In a hand-cranked dividing table, this wheel turns the table 10 degrees for each turn of a worm. The datum is the worm's axis height.

- Worm: steel, hard, single start, right hand, module 1, pressure angle 20 degrees, pitch diameter 12 mm, tip diameter 14 mm. The axes cross at right angles, 24.06 mm apart.
- Spindle: 15.98 mm seat under a 33 mm shoulder, which lies 4 mm above the datum.
- Four M4 screws on a 24 mm circle clamp the wheel from below. Their heads are 4 mm high.
- The wheel goes in through a 40 mm bore. The floor is 9 mm below the datum.
- Torque: 7.5 N m, either way, at up to 3 rpm.
- Wear should be slow with daily hand oiling.
- Quantity: 1,500 a year.

Ten degrees a turn from a single start means 36 teeth. At a pitch radius of 18.06 mm, 7.5 N m puts 415 N on the teeth.

A plain helical wheel would touch the worm at a point. This one is throated, so its teeth wrap the worm and bear along a line. Phosphor bronze runs well against hard steel under daily oiling, so it wears slowly.

The blank is turned to 39.1 mm, which passes the 40 mm bore, and is 8 mm thick, centred on the worm. The teeth are milled on five axes to the form that the worm's thread sweeps out. Hobbing with radial infeed would suit the same form and this volume.

The bore is 16 mm. Four 4.5 mm holes take the screws, with about 2.5 mm of bronze left between them and the tooth roots.

The part in CadQuery (millimetres):

```python
"""Worm wheel. Throated, so that the worm bears along a line; a tooth points along x in the middle plane.

z = 0 is the underside, 4 mm below the worm's axis; the spindle's shoulder lies on the top face.
"""

import math
import cadquery as cq

EDGE = 0.5  # broken edges
CLEAR = {4: 4.5, 5: 5.5, 6: 6.6}
MODULE, TEETH, PRESSURE, WORM_PD, WHEEL_T = 1, 36, 20, 12, 8
HELIX = math.degrees(math.asin(MODULE / WORM_PD))
LEAD = math.pi * MODULE / math.cos(math.radians(HELIX))
WHEEL_R = TEETH * LEAD / (2 * math.pi)
CENTRES = WHEEL_R + WORM_PD / 2
WHEEL_BORE = 16
WHEEL_SCREW_R = 12
WHEEL_D, THROAT_R = 2 * WHEEL_R + 3 * MODULE, WORM_PD / 2 - MODULE


def polar(r, angle):
    return r * math.cos(math.radians(angle)), r * math.sin(math.radians(angle))


def tooth_gap(z):
    """The section, at that height over the wheel's middle, of the gap that the worm's thread rolls out."""
    slope, rise = math.tan(math.radians(PRESSURE)), LEAD / (2 * math.pi)
    root = CENTRES - math.sqrt((WORM_PD / 2 + 1.25 * MODULE) ** 2 - z**2)

    def flank(x, side):
        u = CENTRES - x
        r = math.hypot(u, z)
        y = rise * math.atan2(z, u) + side * (LEAD / 4 - (r - WORM_PD / 2) * slope)
        contact = (WHEEL_R - x) / (rise * z / r**2 + side * slope * u / r)
        return polar(math.hypot(x, contact), math.degrees(math.atan2(contact, x) + (y - contact) / WHEEL_R))

    left, right = ([flank(x, side) for x in (root, (root + WHEEL_D / 2) / 2, WHEEL_D / 2)] for side in (-1, 1))
    bottom = polar(root, math.degrees(rise * math.atan2(z, CENTRES - root) / WHEEL_R))
    return (
        cq.Workplane("XY", origin=(0, 0, z))
        .moveTo(*left[2])
        .threePointArc(left[1], left[0])
        .threePointArc(bottom, right[0])
        .threePointArc(right[1], right[2])
        .close()
        .val()
    )


gap = cq.Solid.makeLoft([tooth_gap(k * (WHEEL_T + EDGE) / 6) for k in range(-3, 4)])
gaps = [
    gap.moved(cq.Location((0, 0, WHEEL_T / 2), (0, 0, 1), (k + 0.5) * 360 / TEETH))
    for k in range(TEETH)
]
throat = cq.Solid.makeTorus(CENTRES, THROAT_R, cq.Vector(0, 0, WHEEL_T / 2), cq.Vector(0, 0, 1))
screws = (
    cq.Workplane("XY")
    .polarArray(WHEEL_SCREW_R, 45, 360, 4)
    .circle(CLEAR[4] / 2)
    .extrude(WHEEL_T)
)

blank = (
    cq.Workplane("XY")
    .circle(WHEEL_D / 2)
    .circle(WHEEL_BORE / 2)
    .extrude(WHEEL_T)
    .faces(">Z")
    .edges(cq.selectors.RadiusNthSelector(0))
    .chamfer(EDGE)
    .cut(cq.Workplane(obj=throat))
)
wheel = cq.Workplane(obj=blank.val().cut(*gaps)).cut(screws)

result = wheel
```
